- Job: a hold for a crane hook on the tread of a fitter's steel deck, for lifting the deck to its bolts.
- Datum: the hook's point, projected onto the tread.
- Near the hook the tread has four steel slats, each 50 mm wide, running crosswise. Their centres lie at −125, −50, +25 and +100 mm along the deck.
- Load: the deck weighs about 30 kg, centred at about −65 mm, so it hangs tilted and a fitter steadies it. Allow four times that, 1.2 kN upward, and 600 N sideways as it swings.
- The hook's tip is up to 18 mm thick.
- Stays on the deck outdoors, −45 to +40 °C.
- 300 a year.

The load is small, but a single thin slat should not take it alone. The lug is therefore a long upright plate: its foot runs from −150 to +130 mm and can be welded to all four slats. One laser-cut blank of 5 mm S235 does this without a fold, and is painted after welding.

The foot is 35 mm high. Only the middle 80 mm rises to 80 mm, where a 20 mm hole at 55 mm takes the 16 mm pin of a bow shackle. That leaves 15 mm of steel above the hole: 1,200 / (2 × 15 × 5) = 8 MPa in shear. The hook hangs in the shackle's bow, not in the hole: its tip would go through 20 mm but its thicker bowl would not, and the lug can slip off a tip. So each deck is sent out with the shackle on its lug, and the fitter takes it off once the deck is bolted. A forged shackle of this size is rated at about 2 t, far above the 1.2 kN here. The model below is of the lug alone.

The shackle swings along the deck but not across it, so sideways the 600 N acts at its bow, about 50 mm above the top of the hole and 115 mm above the slats. If the two middle slats hold it alone, on 100 mm of plate, that is 69,000 / 417 = 165 MPa, where S235 yields at 235. Corners are rounded to 4 mm, since people work around it. It remains something to step over.

The model, in OpenSCAD:

```openscad
// Deck lug, drawn lying on its side: x runs along the deck, y up from the tread.

$fn = 96;

WEB = 5;
eps = 0.1;

module drill(d, spots = [[0, 0]]) {
    for (spot = spots)
        translate(spot)
            cylinder(d = d, h = WEB + 2 * eps, center = true);
}

// Polygon with its outer and inner corners rounded alike.
module outline(points, corner) {
    offset(r = -corner)
        offset(r = 2 * corner)
            offset(delta = -corner)
                polygon(points);
}

difference() {
    linear_extrude(WEB, center = true)
        outline([[-150, 0], [130, 0], [130, 35], [40, 35], [40, 80], [-40, 80], [-40, 35], [-150, 35]], 4);
    drill(20, [[0, 55]]);  // for a shackle's 16 mm pin; the crane hook hangs in its bow
}
```
